A tension spring pulls a rice cutter shut. One end hooks on a moving arm, the other on the frame, and each end needs a post. One design should serve both places.

- Both mounting faces are 2.5 mm plates with a 4.5 mm hole.
- The spring's centre plane is 11.5 mm from the arm's face and 20 mm from the frame's face.
- Hooks: 2 mm wire, 10 mm inside.
- Pull: up to about 92 N, varying with every cut. The arm's post turns 9° inside its hook.
- The hook must not wander along the post, and must go on by hand tool after the posts are fitted.
- Splashes and daily washing.
- Make 600 a year, two for each machine.

One post fits both places if it has two grooves, centred 11.5 and 20 mm from its foot. Each is 2.2 mm wide for the 2 mm wire, with a 7 mm neck. The 9 mm body passes through the 10 mm hook, so the spring goes on over the end.

It is turned from stainless 304 bar, grooved and tapped in the lathe. Its length is 24 mm, which leaves a collar of nearly 3 mm outside the last groove.

The frame's post is loaded most: 92 x 20 = 1,840 N mm at its foot, or about 27 MPa on 9 mm with a 4 mm thread inside. The unused inner neck sees 26 MPa. An M4 screw through the plate pulls the flat foot down; tipping over the foot's flat, 4.2 mm in radius inside its chamfer, adds 1,840/4.2 = 440 N to it, well within its preload.

The model, in CadQuery:

```python
"""Spring anchor."""

import cadquery as cq

PITCH = {3: 0.5, 4: 0.7, 5: 0.8, 6: 1}
LEFT = -132
ARM_X = 123.5
SPRING_X = -112
ANCHOR_D, ANCHOR_NECK = 9, 7
ANCHOR_GROOVES = [(SPRING_X - x - 1.1, SPRING_X - x + 1.1) for x in (-ARM_X, LEFT)]


def drill(body, d, depth):
    return body.cut(cq.Workplane("XY").circle(d / 2).extrude(depth))


def tap(body, m, depth):
    """Blind threads, drilled three pitches deeper."""
    body = drill(body, m, depth)
    return drill(body, m - PITCH[m], depth + 3 * PITCH[m])


post = (
    cq.Workplane("XY")
    .circle(ANCHOR_D / 2)
    .extrude(24)
    .faces("<Z").edges().chamfer(0.3)
    .faces(">Z").edges().chamfer(0.5)
)
for low, high in ANCHOR_GROOVES:  # one groove serves on the arm, the other on the frame plate
    groove = (
        cq.Workplane("XY", origin=(0, 0, low))
        .circle(ANCHOR_D)
        .circle(ANCHOR_NECK / 2)
        .extrude(high - low)
    )
    post = post.cut(groove)
post = tap(post, 4, 7)

result = post
```
